- This part stands across the belly of an unmanned aircraft's pod and holds up the payload floor, 459 mm behind the nose.
- Above it: a flat floor 4 mm thick, with two slots for it, 30 to 60 mm either side of the centreline.
- Below it: the pod's thin plastic shell, a shallow V rising 3° each way. Its inside is 34 mm below the floor's underside at the centreline. The space is about 250 mm wide at floor level, with rounded lower corners.
- A strip 20 mm wide and 3.5 mm high runs fore and aft along the inside of the belly, and must pass.
- Load: about 80 N downward from a strapped package at 4 g. The shell must not be loaded at a point.
- Dry interior, 0 to 40 °C. Yearly need: 60.

The load is small, but the shell under it is thin, so the bearer follows the belly over its whole width and spreads the force along a glued edge. That makes it a profile with a curved lower side and a straight top, which a laser cuts from 4 mm birch plywood without any tool.

Even over the notch in the middle it is about 30 mm deep, so it is stiff upright and needs no flange. Two tabs, each 30 mm wide and as high as the floor is thick, enter the floor's slots. They set its place and keep it square while the glue cures.

A notch 20.25 mm wide at the bottom lets the seam strip run through unbroken, with a little play for glue.

The model, in build123d:

```python
"""Front bearer, drawn flat: x across the pod from its centreline, y up, with the floor's underside at y = 334; z runs forward from the aft face."""

import functools
import math
from bisect import bisect
from build123d import *

PLY_4 = 4
BOND = 0.1  # glue line
SHELL_BOND = 0.2
TAB_PLAY = 0.25
POD_WALL = 1.6
KEEL_DRAFT = 3  # the belly is a shallow V, so that each half leaves its tool
POD_ROWS = [  # y, half width, keel, crown, widest line, fullness above and below it (0.55 an ellipse, 1 nearly square)
    (0, 0, 374, 374, 374, 0.56, 0.56),
    (15, 45, 334, 440, 392, 0.56, 0.6),
    (40, 71, 315, 486, 409, 0.57, 0.66),
    (80, 95, 301, 527, 424, 0.58, 0.74),
    (140, 116, 293, 566, 438, 0.59, 0.84),
    (200, 129, 291, 592, 447, 0.6, 0.92),
    (280, 136, 292, 615, 455, 0.61, 0.98),
    (380, 138, 295.5, 630, 460, 0.62, 1),
    (520, 138, 300.5, 637, 462, 0.62, 1),
    (740, 138, 308, 635, 462, 0.62, 1),
    (960, 138, 315.5, 628, 462, 0.62, 1),
    (1035, 138, 318, 641, 462, 0.97, 1),
    (1110, 138, 320.5, 644, 462, 1.08, 1),
    (1170, 138, 322.5, 630, 462, 1.08, 1),
    (1225, 138, 324.5, 617, 462, 1.04, 1),
    (1530, 138, 335, 617, 462, 1, 1),
]
FLOOR_Z = 338  # top of the payload floor
BEARER_Y = (459, 646)
KEEL_STRIP, KEEL_LINE_Y = (20, 3.5), (600, 1400)  # laps the shells' seam; its underside is a straight line, set by the belly at these two distances from the nose
BEARER_TABS = [(-60, -30), (30, 60)]


def sin(degrees):
    return math.sin(math.radians(degrees))


def cos(degrees):
    return math.cos(math.radians(degrees))


def tan(degrees):
    return math.tan(math.radians(degrees))


def span(x0, x1, y0, y1, radius=0, mode=Mode.ADD):
    """A rectangle between these limits, in the open sketch."""
    with Locations(((x0 + x1) / 2, (y0 + y1) / 2)):
        RectangleRounded(abs(x1 - x0), abs(y1 - y0), radius, mode=mode) if radius else Rectangle(abs(x1 - x0), abs(y1 - y0), mode=mode)


def window(x0, x1, y0, y1, radius=0):
    span(x0, x1, y0, y1, radius, Mode.SUBTRACT)


def mortise(x0, x1, y0, y1):
    """The slot for a tab of these limits."""
    window(min(x0, x1) - TAB_PLAY / 2, max(x0, x1) + TAB_PLAY / 2, min(y0, y1) - TAB_PLAY / 2, max(y0, y1) + TAB_PLAY / 2)


def pod_row(y):
    """The row at y, on curves that pass through the given rows, never overshoot them, and close round at the nose."""
    knots = [math.sqrt(row[0]) for row in POD_ROWS]
    s = math.sqrt(min(max(y, 0), POD_ROWS[-1][0]))
    k = min(bisect(knots, s), len(knots) - 1) - 1
    rate = lambda j, i: (POD_ROWS[j + 1][i] - POD_ROWS[j][i]) / (knots[j + 1] - knots[j])

    def slope(j, i):
        p, q = rate(max(j - 1, 0), i), rate(min(j, len(knots) - 2), i)
        return 2 * p * q / (p + q) if p * q > 0 else 0

    h = knots[k + 1] - knots[k]
    t = (s - knots[k]) / h
    return [(1 + 2 * t) * (1 - t) ** 2 * POD_ROWS[k][i] + t * (1 - t) ** 2 * h * slope(k, i) + t * t * (3 - 2 * t) * POD_ROWS[k + 1][i] + t * t * (t - 1) * h * slope(k + 1, i) for i in range(1, 7)]


@functools.cache
def pod_poles(y, inset=0.0, seam_x=0.0, length=0.0):
    """Bezier poles (x, z) of the lower and upper quarter, inset from the outside all the way from y to y + length."""
    ball = [(pod_row(end - inset * sin(a)), inset * cos(a)) for end in {y, y + length} for a in range(-10, 90, 5)]
    half, keel, crown = min(r[0] - d for r, d in ball), max(r[1] + d for r, d in ball), min(r[2] - d for r, d in ball)
    low, high, mid, above, below = pod_row(y)[1:]
    mid = keel + (crown - keel) * (mid - low) / (high - low)
    above, below = (full + 2 * inset * (full - 0.55) / (half + rise) for full, rise in ((above, crown - mid), (below, mid - keel)))  # keeps the wall even in the corners
    lean = below * half * tan(KEEL_DRAFT)
    return ([(seam_x, keel), (below * half, keel + lean), (half, mid - below * (mid - keel - lean)), (half, mid)],
            [(half, mid), (half, mid + above * (crown - mid)), (above * half, crown), (seam_x, crown)])


def on_quarter(poles, axis, value):
    """The point of a quarter whose x (axis 0) or z (axis 1) has that value."""
    at = lambda t: [sum(math.comb(3, k) * t**k * (1 - t) ** (3 - k) * p[i] for k, p in enumerate(poles)) for i in (0, 1)]
    low, high = 0, 1
    for _ in range(30):
        t = (low + high) / 2
        low, high = (t, high) if at(t)[axis] < value else (low, t)
    return at(low)


def pod_belly(y, x, inset=POD_WALL + SHELL_BOND):
    return on_quarter(pod_poles(y, inset)[0], 0, x)[1]


def former_face(y, thickness, inset=POD_WALL + SHELL_BOND):
    """The inside of the pod across y, drawn as x and z."""
    lower, upper = pod_poles(y, inset, 0, thickness)
    flip = lambda poles: [(-x, z) for x, z in poles[::-1]]
    return Face(Wire([Edge.make_bezier(*poles) for poles in (lower, upper, flip(upper), flip(lower))]))


def keel_z(y):
    """Underside of the keel strip."""
    (y0, z0), (y1, z1) = ((end, pod_belly(end, 0, POD_WALL + BOND)) for end in KEEL_LINE_Y)
    return z0 + (z1 - z0) * (y - y0) / (y1 - y0)


def keel_notch(y):
    """For the keel strip, in a former whose front face lies at y."""
    mortise(-KEEL_STRIP[0] / 2, KEEL_STRIP[0] / 2, 0, keel_z(y) + KEEL_STRIP[1] + BOND)


y = BEARER_Y[0]

with BuildPart() as bearer:
    with BuildSketch():
        add(former_face(y, PLY_4))
        window(-200, 200, FLOOR_Z - PLY_4, 700)
        for tab in BEARER_TABS:
            span(*tab, FLOOR_Z - PLY_4, FLOOR_Z)
        keel_notch(y)
    extrude(amount=PLY_4)

result = bearer.part
```
